The back of a toy peacock shows a body seam and the root of a moving tail, and one piece in its own colour is to hide both. Two 3.1 mm holes in the seam go right through the body's 1.8 mm wall. Measured forward and up from the mouth of the rear one, the front hole's mouth is 16 mm ahead and 1.9 mm higher; the neck, 27 mm long and 28 mm wide, rises round a point 37.5 mm ahead; the wings' upper edges run from 4.7 mm below at 26 mm ahead to 12.7 mm below at 20 mm behind; and the middle tail feather's 4 mm thick holder swings between 24 and 56 degrees above the rearward horizontal about a pivot 31.2 mm behind and 1.8 mm up. Inside the body, a gear turns about 4 mm below the front hole's mouth. It is handled by children indoors; the yearly number is 100,000.

This is a saddle over the bird's back, moulded in ABS with a 1.6 mm wall. The feather relief is in the cavity and the smooth inside in the core.

Two pegs of 2.96 mm hang from the roof on the middle line and are glued into the seam's holes. The cover so bridges both body halves. The holes are open to the gearbox, and glue pushed through the front one would drop on the gear, about 2 mm below the peg's tip. So the glue is put thinly on the pegs' sides, never into the holes, and the mouths wipe off what is too much.

Plain pegs would leave the cover's height open: the holes have no floor, and where the pegs stand the roof is 2 mm or more clear of the back. If the rear lip sinks just over 1 mm, it rubs on the spread feather's holder. So each peg has a rib across the bird, 1 mm thick and 6 mm long, that hangs from the roof and ends 2.2 mm above the peg's tip, where it rests on the back on both sides of the hole.

The cover's weight lies 7 mm behind the rear rib, so left to itself it tips backward. The lip is 36 mm behind that rib and the front rib 16 mm ahead of it: if the front lifts by 0.5 mm, the lip sinks by 1.1 mm and rubs. So the cover is held down over the front peg until the glue has set.

The front is notched by an oval 33 mm long and 31 mm wide, whose rear end clears the neck and leaves a short cheek on either side. The lower edge is a curve that stays above the wings. At the rear the roof rises, so the middle feather's holder passes under the lip even when fully spread. That edge ends in round coverts of 3.4 mm radius, which make the end of the shell read as plumage.

Because the lower edge is curved, the mould's parting follows it.

CAD program (build123d, mm):

```python
"""Back cover. x runs to the beak, y to the bird's left, z up; the mouth of the seam's rear hole lies at x = -7, y = 0, z = 73.7."""

import functools
import math
from bisect import bisect
from itertools import accumulate
from build123d import *

SLIGHT = 0.6
PEG_D = 3
COVER_FOOT, COVER_WALL = 58, 1.6
COVER = [(-50, 21.5, 94), (-43, 20.5, 89.5), (-35, 19.5, 83.5), (-26, 19.5, 79.5), (-12, 20, 78), (2, 20.5, 78.5), (14, 21, 80), (28, 20, 82)]
COVER_EDGE = [(-52, 84), (-43, 78), (-38, 73), (-32, 69), (-25, 66), (-12, 67), (0, 70), (10, 72), (16, 75), (21, 79), (30, 88)]  # its lower edge: x, z
COVER_TIPS = [(-39.5, 0), (-39.2, 5.5), (-38, 11), (-36, 16.5)]  # round coverts of its rear edge: x, y
COVER_TIP_R, COVER_NECK = 3.4, (31, 16.5, 15.5)  # notch round the neck: middle x, half length, half width
COVER_PEGS = [(9, 73.5), (-7, 71.5)]  # x, height of the tip
REST_T, REST_L, REST_UP = 1, 6, 2.2  # the rib at each peg that rests on the back: thick, long, and its height over the peg's tip


def ramp(v):
    """0 below 0, 1 above 1, and a smooth step between."""
    v = min(max(v, 0), 1)
    return v * v * (3 - 2 * v)


def between(table, v):
    """The value of a table of (place, value) at v."""
    k = min(max(bisect([p for p, _ in table], v), 1), len(table) - 1)
    (a, p), (b, q) = table[k - 1], table[k]
    return p + (q - p) * (v - a) / (b - a)


def even(rows, pitch, sizes=5):
    """Rows at even steps on smooth curves through the given ones, which they never overshoot."""
    steps = [math.sqrt(sum((v - u) ** 2 for u, v in zip(a[:sizes], b[:sizes])) / 2) for a, b in zip(rows, rows[1:])]
    rates = [[(v - u) / h for u, v in zip(a, b)] for a, b, h in zip(rows, rows[1:], steps)]
    slopes = [rates[0], *([2 * p * q / (p + q) if p * q > 0 else 0 for p, q in zip(a, b)] for a, b in zip(rates, rates[1:])), rates[-1]]
    run, out = [0, *accumulate(steps)], []
    count = max(2 * round(run[-1] / pitch / 2), 10)
    count += 1 if count in (18, 28) else -1  # through these numbers of sections a loft stays cubic, and doesn't ripple
    for i in range(count + 1):
        k = min(bisect(run, run[-1] * i / count) - 1, len(steps) - 1)
        h = steps[k]
        t = (run[-1] * i / count - run[k]) / h
        out.append([(1 + 2 * t) * (1 - t) ** 2 * a + t * (1 - t) ** 2 * h * p + t * t * (3 - 2 * t) * b + t * t * (t - 1) * h * q for a, b, p, q in zip(rows[k], rows[k + 1], slopes[k], slopes[k + 1])])
    return out


def oval(a, b, n, count, turn=math.pi):
    """Points at even steps round an oval of half axes a and b, from +a through the angle turn; n = 2 is an ellipse, more is fuller."""
    fine = [(a * math.cos(t) / r, b * math.sin(t) / r) for k in range(361) for t in [turn * k / 360] for r in [(abs(math.cos(t)) ** n + abs(math.sin(t)) ** n) ** (1 / n)]]
    run, points = [0, *accumulate(map(math.dist, fine, fine[1:]))], []
    for i in range(count + 1):
        k = min(bisect(run, run[-1] * i / count) - 1, 359)
        t = (run[-1] * i / count - run[k]) / (run[k + 1] - run[k])
        points.append(tuple(p + (q - p) * t for p, q in zip(fine[k], fine[k + 1])))
    return points


def curve(points):
    """A smooth open curve that follows the points."""
    spans = len(points) - 3
    return Edge.make_bspline(points, [0, 0, 0, *range(spans + 1), spans, spans, spans], 3)


def hoop(points):
    """A smooth closed curve that follows the points."""
    return Wire([Edge.make_bspline(points, list(range(len(points) + 1)), 3, periodic=True)])


def inset(rows, wall):
    """The rows of the room that lies a wall's thickness inside."""
    out = []
    for k, (ax, ay, bx, by, high, n) in enumerate(rows):
        p, q = rows[max(k - 1, 0)], rows[min(k + 1, len(rows) - 1)]
        across = Vector(bx - ax, by - ay).normalized()
        runs = Vector(q[0] - p[0], q[1] - p[1]), Vector(q[2] - p[2], q[3] - p[3])
        a, b = (wall / max(across.cross(run.normalized()).length, 0.6) for run in runs)
        lower = wall * min(math.hypot(1, (q[4] - p[4]) / ((runs[0] + runs[1]).length / 2)), 1.6)
        if math.dist((ax, ay), (bx, by)) > a + b + 2 and high > lower + 0.6:
            out.append((ax + across.X * a, ay + across.Y * a, bx - across.X * b, by - across.Y * b, high - lower, n))
    return out


def swell(rows, side=1, wall=0, relief=None, pitch=2.5, points=16, under=1):
    """A smooth solid that rises from z = 0 on that side, in arches between the two lines of its rows, and reaches under it.
    With wall: the room inside. side 0: both sides. relief(x, y) adds to its height. All of it has draft."""
    rows, sections = even(rows, pitch), []
    for ax, ay, bx, by, high, n in even(inset(rows, wall), pitch) if wall else rows:
        half = math.dist((ax, ay), (bx, by)) / 2
        lean = min(0.06, 0.3 * half / high)
        arch = [(u * (1 - lean * abs(w) / half), w) for u, w in oval(half, high, n, points * (1 if side else 2), math.pi * (1 if side else 2))]
        if side:
            arch = [(half + lean * under, -under), *arch, (-half - lean * under, -under)]
        spots = [((ax + bx) / 2 + (ax - bx) * u / half / 2, (ay + by) / 2 + (ay - by) * u / half / 2, w) for u, w in arch]
        spots = [(x, y, (side or 1) * (w + (relief(x, y) * (ramp(w / 3) - ramp(-w / 3) * (not side)) if relief else 0))) for x, y, w in spots]
        sections.append(Wire([curve(spots), Edge.make_line(spots[-1], spots[0])]) if side else hoop(spots[:-1]))
    return Solid.make_loft(sections)


def prism(corners, z0, z1):
    return Solid.extrude(Face(Wire.make_polygon([(x, y, z0) for x, y in corners])), (0, 0, z1 - z0))


def peg(at, d, tip, root):
    """A peg with draft and a lead-in, d across near its tip."""
    way, r = math.copysign(1, root - tip), d / 2
    return Pos(*at) * turned([(0, tip), (r - 0.3, tip), (r, tip + 0.3 * way), (r + abs(root - tip) * math.tan(math.radians(SLIGHT)), root), (0, root)])


def rib(x0, x1, y0, y1, z0, z1):
    """A square rib, of that size at z0, that widens toward z1 by the draft."""
    ends = [(z0, 0), (z1, abs(z1 - z0) * math.tan(math.radians(SLIGHT)))]
    near, far = ([(x0 - e, y0 - e, z), (x1 + e, y0 - e, z), (x1 + e, y1 + e, z), (x0 - e, y1 + e, z)] for z, e in ends)
    return Solid(Shell([Face(Wire.make_polygon(corners)) for corners in (near, far, *([near[k - 1], near[k], far[k], far[k - 1]] for k in range(4)))]))


def turned(profile):
    """A solid of revolution about z from its corners (radius, z)."""
    return Solid.revolve(Face(Wire.make_polygon([(r, 0, z) for r, z in profile])), 360, Axis.Z)


def scales(along, across, length, width):
    """Overlapping round feathers that point along: 0 at a feather's root, 1 at its tip."""
    for row in (math.floor(along / length) - 1, math.floor(along / length)):
        u, v = along / length - row, (across / width + row / 2) % 1 - 0.5
        if u < 1 + 0.9 * math.sqrt(max(1 - 4 * v * v, 0)):
            return u / 1.9
    return 0


def cover_feathers(x, y):
    """Scales on the back, and a fan of coverts at the tail."""
    back = ramp((x + 29) / 4)
    return 0.8 * (back * scales(-x, y + 3, 5.5, 6) + (1 - back) * abs(math.cos(math.pi * y / 5.5))) - 0.1


@functools.cache
def cover_form(wall=0):
    rows = [(x, half, x, -half, top - COVER_FOOT, 2.5) for x, half, top in COVER]
    return Pos(0, 0, COVER_FOOT) * (swell(rows, 1, wall, under=2) if wall else swell(rows, relief=cover_feathers, pitch=0.8, points=84))


def under_cover(lift=0):
    """All that lies below the back cover's lower edge."""
    edge = [(-80, COVER_EDGE[0][1]), *COVER_EDGE, (60, COVER_EDGE[-1][1])]
    return Plane.XZ * prism([(x, z + lift) for x, z in edge] + [(60, 0), (-80, 0)], -60, 60)


tips = COVER_TIPS[:0:-1]
with BuildPart() as cover:
    with BuildSketch():
        Polygon((40, -25), (40, 25), (COVER_TIPS[-1][0] + 1, 25), *tips, COVER_TIPS[0], *((x, -y) for x, y in tips[::-1]), (COVER_TIPS[-1][0] + 1, -25), align=None)
        with Locations(*tips, COVER_TIPS[0], *((x, -y) for x, y in tips)):
            Circle(COVER_TIP_R)
        with Locations((COVER_NECK[0], 0)):
            Ellipse(*COVER_NECK[1:], mode=Mode.SUBTRACT)
    extrude(amount=100)
    add(under_cover(), mode=Mode.SUBTRACT)
    add(cover_form(), mode=Mode.INTERSECT)
    add(cover_form(COVER_WALL), mode=Mode.SUBTRACT)
    for x, tip in COVER_PEGS:
        top = between([(x, top) for x, _, top in COVER], x) - COVER_WALL / 2
        add(peg((x, 0), PEG_D - 0.04, tip, top))
        add(rib(x - REST_T / 2, x + REST_T / 2, -REST_L / 2, REST_L / 2, tip + REST_UP, top))  # sets the cover's height

result = cover.part
```
